A rover's battery stands on a flat hatch that is lifted into an opening in the belly, and something has to keep it in place there and guide the hatch home. The opening is 138 x 180 mm with 6 mm corners. Its upper edge lies 4.5 mm above the hatch, after 2 mm of gasket and 2.5 mm of floor. From the opening's front edge, the battery occupies 33 to 133 mm and is 170 mm wide, centred; it weighs 2.2 kg, wears only a thin plastic sleeve and sees 4.5 g sideways. Ahead of it stand a fuse holder 22 mm wide, a smaller fuse and a plug, all centred 16.5 mm from the front edge and within 164 mm of width. Production is 40 a year.

One flat frame can do both jobs: its outside locates in the opening and its inside holds the battery. I have it cut by water jet from 5 mm ABS sheet and bond it to the hatch. Under a laser ABS melts, catches fire easily and gives off hydrogen cyanide. Plastic doesn't conduct and is kinder to the battery's sleeve than a metal edge, and a flat blank needs no mould.

Five millimetres carries it 0.5 mm past the floor's upper edge, so it engages the whole thickness of the opening. Outside it is 137.4 x 179.4 mm, 0.3 mm clear all round.

The battery's bay is 100.6 x 170.6 mm. A second bay, 23.6 mm wide, takes the fuses and the plug. What is left is a bar of 4.4 mm everywhere. Sideways the battery pushes with 2.2 x 44 = 97 N. Spread over the bond under one long bar, about 750 mm², that is 0.13 MPa.

The part in build123d (millimetres):

```python
"""Battery cradle. Bonded to the hatch, which it centres in the floor's opening; one bay for the battery, one for its fuses and plug.

x runs to the rear, and the opening's front edge lies at x = 15; z = 0 is the hatch's upper face.
"""

from build123d import *

GAP = 0.3  # round the frame in its opening, and round the battery in its bay
BELLY_X = 84
BELLY_OPENING = (138, 180)
BATTERY = (100, 170, 77)
BATTERY_X = 98
CRADLE_T = 5
CRADLE_BAR = 4.4
FLAT = (Align.CENTER, Align.CENTER, Align.MIN)


def grid_of(size, centre=(0, 0), inset=0):
    return [(centre[0] + i * (size[0] / 2 - inset), centre[1] + j * (size[1] / 2 - inset)) for i in (-1, 1) for j in (-1, 1)]


def outline(corners):
    """A sketch from corners (x, y) or (x, y, radius)."""
    with BuildSketch() as sketch:
        Polygon(*[p[:2] for p in corners], align=None)
        for x, y, radius in (p for p in corners if len(p) > 2 and p[2]):
            fillet(sketch.vertices().sort_by_distance((x, y, 0))[0], radius)
    return sketch.sketch


def block(xs, ys, zs, mode=Mode.ADD):
    with Locations((min(xs), min(ys), min(zs))):
        return Box(*(abs(b - a) for a, b in (xs, ys, zs)), align=Align.MIN, mode=mode)


def rods(places, diameter, z0, z1, plane=Plane.XY, mode=Mode.ADD):
    with Locations(*[plane.location * Pos(x, y, min(z0, z1)) for x, y in places]):
        Cylinder(diameter / 2, abs(z1 - z0), align=FLAT, mode=mode)


def holes(places, diameter, z0, z1, plane=Plane.XY):
    rods(places, diameter, z0, z1, plane, Mode.SUBTRACT)


def plate(corners, thickness, *drilled):
    """A flat piece; drilled: places and their diameter."""
    with BuildPart() as part:
        extrude(outline(corners), thickness, dir=(0, 0, 1))
        for places, diameter in drilled:
            holes(places, diameter, 0, thickness)
    return part.part


def rounded_box(size, radius, centre=(0, 0)):
    a, b, c, d = grid_of(size, centre)
    return [(*p, radius) for p in (a, c, d, b)]


def belly_outline(grow):
    return rounded_box([v + 2 * grow for v in BELLY_OPENING], 6 + grow / 7, (BELLY_X, 0))


front, width = BATTERY_X - BATTERY[0] / 2 - GAP, BATTERY[1] / 2 + GAP
with BuildPart() as cradle:
    add(plate(belly_outline(-GAP), CRADLE_T))
    for xs in ((front, BATTERY_X + BATTERY[0] / 2 + GAP), (BELLY_X - BELLY_OPENING[0] / 2 + GAP + CRADLE_BAR, front - CRADLE_BAR)):
        block(xs, (-width, width), (0, CRADLE_T), Mode.SUBTRACT)

result = cradle.part
```
